A toy spider's folding knee turns on this pin, and with eight knees the shop needs 240,000 a year. Measured from the knee's middle, two plastic ears reach from 10.2 to 14.4 mm on each side, with 3.92 mm holes and outer recesses 6.6 mm across and 1.4 mm deep; between them two cheeks, from 7.4 to 10 mm, must turn freely on the pin in 4.2 mm holes, and a rubber sleeve with a 3.5 mm bore must grip it. It goes in from one side through all of them, must stay in by itself and not stand out, and takes up to 220 N from each cheek when a foot is pushed, in dry rooms.

A 4 mm shank is 0.08 mm tight in the ears and 0.2 mm free in the cheeks, so one plain diameter does both jobs. Each side carries 220 N about 2.9 mm from ear to cheek. That gives 638 N mm over 6.3 mm³, or 101 MPa, which is low for steel.

At 240,000 a year, cold heading from C10C wire forms head and point without waste. The head is 6 mm across and 1.2 mm high, with a rounded edge, and lies 0.2 mm below the ear's face. The pin is 27.4 mm long under the head and ends flush with the far ear's face. Its last 1.6 mm tapers to 2.2 mm, so it still finds the sleeve's bore when that sits 0.65 mm off, and opens the rubber as it passes. The pin is knurled for 2.2 mm under its head for grip, within the near ear's 2.8 mm and so clear of the cheek, and blackened to match the leg.

CAD program (CadQuery, mm):

```python
"""Knee pin. z = 0 lies under its head, 13 mm from the knee's middle, and the shank runs toward -z. The knurl, 2.2 mm long under the head, is not drawn."""

import cadquery as cq

EAR_OUT = 14.4
DIMPLE_DEPTH = 1.4
PIN_D = 4
PIN_HEAD_D = 6
PIN_HEAD_HEIGHT = 1.2
PIN_ROUND = 0.5
PIN_TIP_D, PIN_POINT = 2.2, 1.6  # its point finds the holes, and opens the sleeve
PIN_LENGTH = 2 * EAR_OUT - DIMPLE_DEPTH

result = (
    cq.Workplane("XZ")
    .moveTo(0, -PIN_LENGTH)
    .lineTo(PIN_TIP_D / 2, -PIN_LENGTH)
    .lineTo(PIN_D / 2, -PIN_LENGTH + PIN_POINT)
    .lineTo(PIN_D / 2, 0)
    .lineTo(PIN_HEAD_D / 2, 0)
    .lineTo(PIN_HEAD_D / 2, PIN_HEAD_HEIGHT)
    .lineTo(0, PIN_HEAD_HEIGHT)
    .close()
    .revolve(360, (0, 0, 0), (0, 1, 0))
    .faces(">Z")
    .edges()
    .fillet(PIN_ROUND)
)
```
